- Keeps two spring plates of a prosthetic foot from knocking and wearing on each other at the arch.
- Upper plate: flat underside, 42 mm wide at x = 0 and 50 mm at x = 48. A 3 mm slot on its centre line runs forward from x = 8.5; its two sides flex separately.
- Lower plate: parallel to it, 1.5 mm away, bearing from x = 30 to 46.
- With the wearer's 1,471 N on the heel, the lower plate levers against this place with about 3.2 kN.
- It stays on the upper plate when the lower one lifts away.
- Water, sweat, −20 to 60 °C.
- Needed: 1,500 a year.

This is a cushion in a parallel gap, so a flat piece of 1.5 mm NBR strip does the job, cut with a steel-rule die and glued to the upper plate. A moulded pad would gain nothing, since both faces are flat.

The bearing length of 16 mm and about 42 mm of net width give 675 mm², so 3.2 kN is about 4.7 MPa on average. A layer this thin can hardly bulge, and it carries that.

The outline is 41 mm wide at the rear and 47 mm at the front, inside the plate's edges, so that no rubber hangs out. A slit 4 mm wide starts where the plate's slot starts and runs out at the front. Without it the pad would tie the two sides together and tear at the slot. Corners are rounded by 1 mm, and the slit's end by 1.5 mm, against tearing.

The model, in CadQuery:

```python
"""Arch pad."""

import cadquery as cq

KEEL_FLAT_UNDER = 85
KEEL_SLOT_START = 45.5
HEEL_SLOT_W = 8
PAD_T, PAD_START, PAD_HALF = 1.5, 37, (20.5, 23.5)

PAD_L = KEEL_FLAT_UNDER - PAD_START
SLIT_START = KEEL_SLOT_START - PAD_START


def pad_corners():
    """Slit like the keel that it is bonded to."""
    half = [(0, PAD_HALF[0]), (PAD_L, PAD_HALF[1]), (PAD_L, HEEL_SLOT_W / 4), (SLIT_START, HEEL_SLOT_W / 4)]
    return [(x, -y) for x, y in half] + half[::-1]


pad = cq.Workplane("XY").polyline(pad_corners()).close().extrude(PAD_T)

# Outer corners and slit mouth, then the blind end of the slit
pad = pad.edges("|Z").filter(lambda e: abs(e.Center().x - SLIT_START) > 0.01).fillet(1)
pad = pad.edges("|Z").filter(lambda e: abs(e.Center().x - SLIT_START) < 0.01).fillet(1.5)

result = pad
```
